Close the top of a hand-worked valve gearbox and guide the upper end of its quadrant's hub, on wet outdoor sites down to -10 °C and with grease inside for life; 5,000 are needed a year. From the hub's axis and the cover's underside, the gasketed housing rim spans x ±47 mm in front and ±40 mm behind, y -38 to 67 mm, with M5 threads at (±40, -31) and (±34, 60), and 5 mm dowels standing 6.6 mm high at (-31.5, -33) and (34.5, 32). The hub's 31.9 mm journal rises from a 39 mm shoulder 0.5 mm below the underside, carries an O-ring at 6.6 mm, pushes sideways with up to 8 kN, and ends at 13.1 mm under a 52 mm indicator whose line lies along x when shut, while the worm, across the box at y = 44 mm, rises 1.2 mm above the underside.

The cover is both lid and bearing, so its bore must stay in line with the housing's. At 5,000 a year a die pays, and A380 casts well in thin walls. Powder coating protects it outdoors.

An 8 mm deep hollow leaves a 3.5 mm roof and a 4 mm rim, and clears the worm. Its sides have 3° of draft, the outside 2°.

The 32 mm bore runs through a full-height boss, which holds the hub down, and a 1 mm raised dial. About 8 mm of it bears on the journal beside the O-ring groove: 8,000 / (32 × 8) = 31 MPa. A conical mouth leads the O-ring in.

Screws in 5.5 mm holes would let the cover shift, so the dowels take the side load in 5.08 mm holes. They stand on opposite sides of the bore. Shared equally, it gives 8,000 / (2 × 5 × 6.1) = 131 MPa. The blind holes let no water in, but their edges may yield locally; this is to be tested.

Two raised marks on the x axis show shut.

The part in CadQuery (millimetres):

```python
"""Cover."""

from math import acos, cos, degrees, radians, sin, tan
import cadquery as cq

JOURNAL_D = 32
SHOULDER_D = 39
LEAD_IN = 1.2
MOUTH_R = JOURNAL_D / 2 + LEAD_IN * tan(radians(30))  # where the O-ring enters the bore
BOX_R, BOX_FRONT, BOX_BACK, BACK_X, CORNER_R = 47, 38, 67, 40, 4
WALL = 4.5
DIE_DRAFT = 1
CORE_DRAFT = 1.5
COVER_H = 11.5
DIAL_D = 66
DIAL_H = 1
SCREWS = [(-40, -31), (40, -31), (34, 60), (-34, 60)]
DOWELS = [(-31.5, -33), (34.5, 32)]
DOWEL_HOLE = 5.08
DOWEL_DEPTH = 7.5
SCREW_HOLE = 5.5
SCREW_SEAT = 6.3


def polar(r, angle):
    return r * cos(radians(angle)), r * sin(radians(angle))


def box_plan(inset=0.0):
    """The gearbox from above: square in front, round the quadrant, narrower along the worm."""
    r, x, front, back = BOX_R - inset, BACK_X - inset, inset - BOX_FRONT, BOX_BACK - inset
    angle = degrees(acos(x / r))
    waist = polar(r, angle)
    return (
        cq.Sketch()
        .segment((-r, front), (r, front))
        .segment((r, 0.0))
        .arc((r, 0.0), polar(r, angle / 2), waist)
        .segment(waist, (x, back))
        .segment((-x, back))
        .segment((-waist[0], waist[1]))
        .arc((-waist[0], waist[1]), polar(r, 180 - angle / 2), (-r, 0.0))
        .segment((-r, 0.0), (-r, front))
        .assemble()
        .reset()
        .vertices()
        .filter(lambda v: abs(v.Center().y - waist[1]) < 0.1)
        .fillet(8 + inset)
        .reset()
        .vertices("<Y or >Y")
        .fillet(max(CORNER_R - inset, 2))
        .reset()
    )


def cover_blank():
    """The cover before its bore and screw holes."""
    cover = (
        cq.Workplane("XY")
        .placeSketch(box_plan())
        .extrude(COVER_H, taper=2 * DIE_DRAFT)
        .faces(">Z")
        .edges()
        .fillet(1.2)
    )
    hollow = (
        box_plan(WALL - 0.5)
        .push(SCREWS)
        .circle(7, mode="s")
        .reset()
        .push(DOWELS)
        .circle(5.5, mode="s")
        .reset()
        .clean()
        .vertices()
        .filter(lambda v: any((v.Center() - cq.Vector(*s)).Length < 7.1 for s in SCREWS + DOWELS))
        .fillet(2)
        .reset()
    )
    pocket = (
        cq.Workplane("XY")
        .placeSketch(hollow)
        .extrude(COVER_H - 3.5, taper=2 * CORE_DRAFT)
        .faces(">Z")
        .edges()
        .fillet(1.5)
    )
    shoulder = cq.Solid.makeCone(SHOULDER_D / 2, SHOULDER_D / 2 + 0.6, COVER_H)
    dial = cq.Solid.makeCone(DIAL_D / 2, DIAL_D / 2 - 0.2, DIAL_H, pnt=cq.Vector(0, 0, COVER_H))
    mark_x = DIAL_D / 2 + 6
    marks = (  # the marks for shut
        cq.Workplane("XY", origin=(0, 0, COVER_H))
        .placeSketch(cq.Sketch().push([(mark_x, 0), (-mark_x, 0)]).rect(5, 9).reset().vertices().fillet(1).reset())
        .extrude(DIAL_H / 2)
    )
    seat = cq.Solid.makeCone(4.5, 4.8, COVER_H - SCREW_SEAT, pnt=cq.Vector(0, 0, SCREW_SEAT))
    seats = cq.Workplane("XY").pushPoints(SCREWS).eachpoint(lambda loc: seat.moved(loc), True)
    return (
        cover.cut(pocket)
        .union(cq.Workplane(obj=shoulder))
        .union(cq.Workplane(obj=dial))
        .union(marks)
        .cut(seats.combine())
    )


bore = cq.Workplane("XY").circle(JOURNAL_D / 2).extrude(2 * COVER_H)
mouth = cq.Workplane(obj=cq.Solid.makeCone(MOUTH_R, JOURNAL_D / 2, LEAD_IN))
screw_holes = cq.Workplane("XY").pushPoints(SCREWS).circle(SCREW_HOLE / 2).extrude(2 * COVER_H)
dowel_holes = cq.Workplane("XY").pushPoints(DOWELS).circle(DOWEL_HOLE / 2).extrude(DOWEL_DEPTH)

result = cover_blank().cut(bore).cut(mouth).cut(screw_holes).cut(dowel_holes)
```
